Behind a toy robot's clear blue visor, something has to turn two small lamps into two large glowing eyes and carry their circuit board. From the head's centre, the eyes lie 24 mm to either side and 1.5 up. The visor's rear rim and its four screw tabs end 24 ahead, with 2.6 mm holes 18 to either side at heights 24 and −21; at the rim, its inside is two circles of radius 18.3 joined by a waist. Its inner face lies 33 ahead at 37 to either side, and curves back further out. The board's front face lies 19.5 ahead, with a lamp behind each eye and two holes, 6 to either side at eye height, for 2.3 × 8 mm screws. The board is 1.2 mm thick and weighs a few grams. 100,000 are needed each year.

One moulding in a milky, translucent blue ABS (MABS) is to do both jobs. A plate 1.4 mm thick lies against the visor's rim and tabs and shares their four screws, so it needs no fixings of its own.

Round each eye a dish opens forward, 26 mm across outside and 5 deep, with a 6.4 mm hole for the lamp's light. A ring round the hole and 14 radial ribs, 1 mm thick at the dish's floor, are to break the light into a pattern. The dish rims stop 32 mm ahead, about 1 mm short of the visor at its closest.

In ordinary, opaque ABS the eyes would not glow as they should. The lamp sits behind its hole, and the ring stands 3.5 mm high round it: light that clears the ring also passes over the ribs and the dish's rim, so at most the middle 11 mm of each 26 mm eye would shine. That is why the part is moulded in the translucent grade. A wide-angled lamp, low on the board, then lights the dish's floor and side wall from behind, and they spread some of the light into the slope, the ring and the ribs. The slope gets hardly any light directly: its back, drawn on, meets the eye's axis 19.5 mm ahead, just where the lamp sits. A flat sample would therefore look too bright. Before the mould is cut, choose the tint on a whole trial dish, held at its true distance over the lit lamp. If the slope stays too dark, move the dish's floor 2 mm forward, which turns the slope's back toward the lamp and leaves the ring 1.5 mm high and the ribs up to 0.9.

The ribs stand up to 2.9 mm high, and with parallel sides they would drag in the mould. They have 0.6° of draft on each side, which thins their tops to 0.94 mm at the inner end and 0.91 at the outer.

Two 5 mm bosses between the eyes hold the board. Each runs on 4.3 mm ahead of the plate, because the screw reaches 6.8 mm past the board and its 7.5 mm pilot hole must stay blind.

The part in CadQuery (millimetres):

```python
"""Eye reflector, in milky, translucent blue MABS: its dishes are lit from behind."""

import math
import cadquery as cq

RIB = 1.3
DRAFT = 0.6  # degrees, on ribs, bosses and their pilot holes
PILOT_D = 1.85
CLEARANCE_D = 2.6
BOSS_D = 5
EYE_X, EYE_Z, EYE_R, BRIDGE_R = 24, 1.5, 19.7, 22
VISOR_BACK = -24
LENS_WALL = 1.4
VISOR_SCREW_X, VISOR_SCREW_Z = 18, 22.5  # over and under each eye
VISOR_SCREWS = [(s * VISOR_SCREW_X, EYE_Z + t * VISOR_SCREW_Z) for s in (1, -1) for t in (1, -1)]
TAB_WIDTH = 8
DISH_R, DISH_FRONT, DISH_FLOOR, DISH_RIBS, LAMP_HOLE_D = 13, -32, -27, 14, 6.4
EYE_BOARD_Y = -19.5
EYE_BOARD_SCREWS = [(x, EYE_Z) for x in (-6, 6)]


def slope(degrees):
    return math.tan(math.radians(degrees))


def rod(start, end, d, draft):
    """A round bar of diameter d at start, which widens toward end by the draft."""
    start = cq.Vector(start)
    way = cq.Vector(end) - start
    return cq.Solid.makeCone(d / 2, d / 2 + way.Length * slope(draft), way.Length, start, way)


def screw_boss(at, way, length, pilot):
    """A boss whose face is at, and which runs along way to its wall; and its pilot hole with a lead-in."""
    at, way = cq.Vector(at), cq.Vector(way)
    hole = rod(at - way, at + way * pilot, PILOT_D, -DRAFT).fuse(rod(at + way * 0.4, at - way * 0.1, PILOT_D - 0.2, 45))
    return rod(at, at + way * length, BOSS_D, DRAFT), hole


def visor_outline(workplane, grow):
    """Two eye circles joined by a waist."""
    rise = math.sqrt((EYE_R + BRIDGE_R) ** 2 - EYE_X ** 2)
    share = (EYE_R + grow) / (EYE_R + BRIDGE_R)
    x, z = EYE_X * (1 - share), rise * share
    side, waist = EYE_X + EYE_R + grow, rise - BRIDGE_R + grow
    return (
        workplane.moveTo(-x, EYE_Z + z)
        .threePointArc((0, EYE_Z + waist), (x, EYE_Z + z))
        .threePointArc((side, EYE_Z), (x, EYE_Z - z))
        .threePointArc((0, EYE_Z - waist), (-x, EYE_Z - z))
        .threePointArc((-side, EYE_Z), (-x, EYE_Z + z))
        .close()
    )


back, rim, floor = -VISOR_BACK - LENS_WALL, -DISH_FRONT, -DISH_FLOOR
ring = LAMP_HOLE_D / 2 + 2
half_root, half_tip = (0.5 - (z - floor) * slope(DRAFT) for z in (floor - 1, rim))

# a rib, 1 thick at the dish's floor, with draft on its sides
spoke = (
    cq.Workplane("XZ")
    .polyline([(ring + 0.6, floor - 0.5), (ring + RIB + 0.3, floor - 0.5), (DISH_R - 0.8, rim - 0.6), (DISH_R - 0.8, rim - 0.2), (ring + 0.6, rim - 2.3)])
    .close()
    .extrude(1, both=True)
    .intersect(
        cq.Workplane("YZ")
        .polyline([(-half_root, floor - 1), (half_root, floor - 1), (half_tip, rim), (-half_tip, rim)])
        .close()
        .extrude(DISH_R)
    )
)

# a ribbed dish with a ring round the lamp
dish = (
    cq.Workplane("XZ")
    .polyline([
        (DISH_R + 0.2, back), (DISH_R, rim), (DISH_R - RIB, rim), (ring + RIB, floor), (ring + RIB - 0.1, rim - 1.5), (ring + 0.1, rim - 1.5), (ring, floor), (LAMP_HOLE_D / 2, floor),
        (LAMP_HOLE_D / 2, floor - RIB), (ring + RIB + 0.5, floor - RIB), (DISH_R - RIB - 0.2, rim - 2.3), (DISH_R - RIB, back),
    ])
    .close()
    .revolve(360, (0, 0, 0), (0, 1, 0))
)
for i in range(DISH_RIBS):
    dish = dish.union(spoke.rotate((0, 0, 0), (0, 0, 1), i * 360 / DISH_RIBS))

eyes = [(s * EYE_X, EYE_Z) for s in (1, -1)]
reflector = (
    visor_outline(cq.Workplane("XZ", origin=(0, -back, 0)), -0.6)
    .extrude(LENS_WALL)
    .pushPoints([(VISOR_SCREW_X, EYE_Z), (-VISOR_SCREW_X, EYE_Z)])
    .slot2D(2 * VISOR_SCREW_Z + TAB_WIDTH - 1, TAB_WIDTH - 1, 90)
    .extrude(LENS_WALL)
    .pushPoints(VISOR_SCREWS)
    .circle(CLEARANCE_D / 2)
    .cutBlind(LENS_WALL)
    .pushPoints(eyes)
    .circle(DISH_R - 0.5)
    .cutBlind(LENS_WALL)
)
for x, z in eyes:
    reflector = reflector.union(dish.rotate((0, 0, 0), (1, 0, 0), 90).translate((x, 0, z)))
for x, z in EYE_BOARD_SCREWS:
    boss, hole = screw_boss((x, EYE_BOARD_Y, z), (0, -1, 0), EYE_BOARD_Y - VISOR_BACK - 1, 7.5)
    front = rod((x, VISOR_BACK - 4.3, z), (x, VISOR_BACK + 1, z), BOSS_D - 0.4, DRAFT)
    reflector = reflector.union(boss).union(front).cut(hole)

result = reflector
```
